Each end of a saw's bridge beam needs a piece that joins it to the saddle it rides on. All sizes are from the axis of a drive shaft that passes through the joint.

The saddle offers a flat face with four M16 tapped holes, 150 mm to each side, 35 mm below and 100 mm above the axis. In that face sits a bearing of 72 mm outside diameter, which must not creep out. A 60 mm tube turns on the axis. Two upright tongues, 20 mm thick and 150 mm high, stand out from the piece 81 mm to each side, centred 85 mm up; they carry the beam. A bellows frame, 366 mm wide, covers heights from 220 to 335 mm and has M6 screws 173 mm to each side at 310 mm.

The joint carries 12 kN down. The saddle's support lies 120 mm beyond it, which adds 1.4 kN m. 300 a year; oil and slurry about.

One plate can do three jobs here: carry the beam, keep the bearing in and close the bellows. I make it 370 x 410 x 20 mm in S235, laser-cut, with the bolt holes drilled. It reaches from 75 mm below the axis to 335 mm above, so the whole bellows frame has a face to lie on.

The bore is 64 mm. That leaves 2 mm round the turning tube and still covers 4 mm of the bearing's outer ring all round.

The 1.44 kN m becomes a pair of forces on bolts 135 mm apart: 5.3 kN on each. From tongue to bolt is 59 mm, so a strip 100 mm wide and 20 mm thick bends at about 47 MPa. That keeps the joint stiff as well as strong. Mild steel lets the tongues be welded on. The M6 holes are tapped straight through the plate.

CAD program (build123d, mm):

```python
"""Beam flange. Its origin is on the drive shaft's axis, in the saddle's face; y points up, and z toward the beam. It also keeps the bearing in and ends the bellows."""

from build123d import *

SIDE_Z = 1315
BATH_Z = 180
GROUT = 5  # levelled epoxy under the toothed rack that the drive shaft's pinion runs on
PAD_Z = BATH_Z + GROUT
MESH_LIFT = 0.3
MODULE = 3
RACK = 30
TRAVEL_TEETH = 25
TRAVEL_R = TRAVEL_TEETH * MODULE / 2
SHAFT_Z = SIDE_Z + PAD_Z + RACK - MODULE + TRAVEL_R + MESH_LIFT
FLANGE_BOLTS = [(y, z) for y in (-150, 150) for z in (-35, 100)]
CROSS_TUBE = (60, 5)
BEAM_Z = 1490
FLANGE_W, FLANGE_H, FLANGE_T = 370, 410, 20
FRAME_SCREW_Y = 173
FRAME_SCREW_Z = 385
UP = (0, 0, 1)
CLEAR = {3: 3.4, 4: 4.5, 5: 5.5, 6: 6.6, 8: 9, 10: 11, 12: 13.5, 16: 17.5, 20: 22}  # ISO 273, medium
HANGING = (Align.CENTER, Align.CENTER, Align.MAX)


def at(x=0, y=0, z=0, up=UP, along=None):
    """A place whose own z points along up, and whose own x along along."""
    return Location(Plane((x, y, z), x_dir=along, z_dir=up))


def holes(places, d, depth, mouth=0):
    """Holes into the faces that the places stand on. mouth: the diameter of a 90 degree countersink or lead-in."""
    with Locations(*places):
        Cylinder(d / 2, depth, align=HANGING, mode=Mode.SUBTRACT)
        if mouth:
            Cone(d / 2, mouth / 2, (mouth - d) / 2, align=HANGING, mode=Mode.SUBTRACT)


def plate(outline, t, corner=0, plane=Plane.XY, mode=Mode.ADD, taper=0):
    with BuildSketch(plane) as face:
        Polygon(*outline, align=None)
        if corner:
            fillet(face.vertices(), corner)
    extrude(face.sketch, amount=t, dir=plane.z_dir, taper=taper, mode=mode)


def rectangle(xs, ys):
    return [(xs[0], ys[0]), (xs[1], ys[0]), (xs[1], ys[1]), (xs[0], ys[1])]


foot = BEAM_Z - SHAFT_Z
with BuildPart() as end:
    plate(rectangle((-FLANGE_W / 2, FLANGE_W / 2), (foot, foot + FLANGE_H)), FLANGE_T, 8)
    holes([at(z=FLANGE_T)], CROSS_TUBE[0] + 4, FLANGE_T)
    holes([at(y, z, FLANGE_T) for y, z in FLANGE_BOLTS], CLEAR[16], FLANGE_T)
    holes([at(s * FRAME_SCREW_Y, foot + FRAME_SCREW_Z, FLANGE_T) for s in (-1, 1)], 6, FLANGE_T)

result = end.part
```
